Five of the pump's six impellers need a nut that drives a split cone into the hub and so clamps the impeller to a plain 32 mm shaft.

Measure from the hub's mouth. Below it the hub carries an M48 × 1.5 outside thread, 12 mm long. The cone's wide end is a flat ring, 32 mm inside and 41.2 mm outside, and stands 2 mm above the mouth when tight. It must then be pressed with 14 kN to hold the impeller through a hard start. The fixed bush holder of the stage begins 28 mm above the mouth.

The nut turns with the shaft at 2975 rpm, in clean water of up to 80 °C that may be chlorinated. Fitters tighten it from above with the shaft standing upright, as each stage is built up. Plan for 7,500 a year.

The nut has to pull on the hub and push on the cone, so it is a cap with a hole for the shaft. At 7,500 a year it is investment cast with its hexagon and then only faced, bored and threaded. The metal is 316 because of the chlorine.

A lip 5 mm thick closes the upper end down to a 32.08 mm bore, which clears the shaft by 0.04 mm all round. The lip covers the cone's end face. At the cone's edge the 14 kN shears it with 14,000 / (π × 41.2 × 5) = 22 MPa.

The thread is 10 mm long. A 3 mm relief between thread and lip gives the threading tool a place to run out. The lip meets the cone 2 mm above the hub, so it pushes on the cone and not on the hub.

The hexagon is 60 mm across flats, which leaves 6 mm of wall outside the thread. At 18 mm high the nut ends 21 mm below the bush holder.

The part in CadQuery (millimetres):

```python
"""Cone nut. Its lip drives the split cone into the hub.
z = 0 is the nut's lower face, 11 mm below the hub's mouth when tight; z points up."""

import math
import cadquery as cq

SHAFT_R = 16
HUB_THREAD = 48
NUT_FLATS, NUT_H, NUT_LIP, NUT_RELIEF = 60, 18, 13, 3


def turned(*points):
    return cq.Workplane("XZ").polyline(points).close().revolve(360, (0, 0), (0, 1))


def hexagon(flats, height):
    return cq.Workplane("XY").polygon(6, flats / math.cos(math.pi / 6)).extrude(height)


def nut_bore(height):
    thread, relief, bore = HUB_THREAD / 2, NUT_LIP - NUT_RELIEF, SHAFT_R + 0.04
    return turned(
        (0, 0), (thread, 0), (thread, relief), (thread + 0.3, relief),
        (thread + 0.3, NUT_LIP), (bore, NUT_LIP), (bore, height), (0, height),
    )


flat, corner = NUT_FLATS / 2 - 1, NUT_FLATS / 2 + 4
nut = (
    turned(
        (0, 0), (flat, 0), (corner, 3), (corner + 1, 4),
        (corner + 1, NUT_H - 4), (corner, NUT_H - 3), (flat, NUT_H), (0, NUT_H),
    )
    .intersect(hexagon(NUT_FLATS, NUT_H))
    .cut(nut_bore(NUT_H))
)

result = nut
```
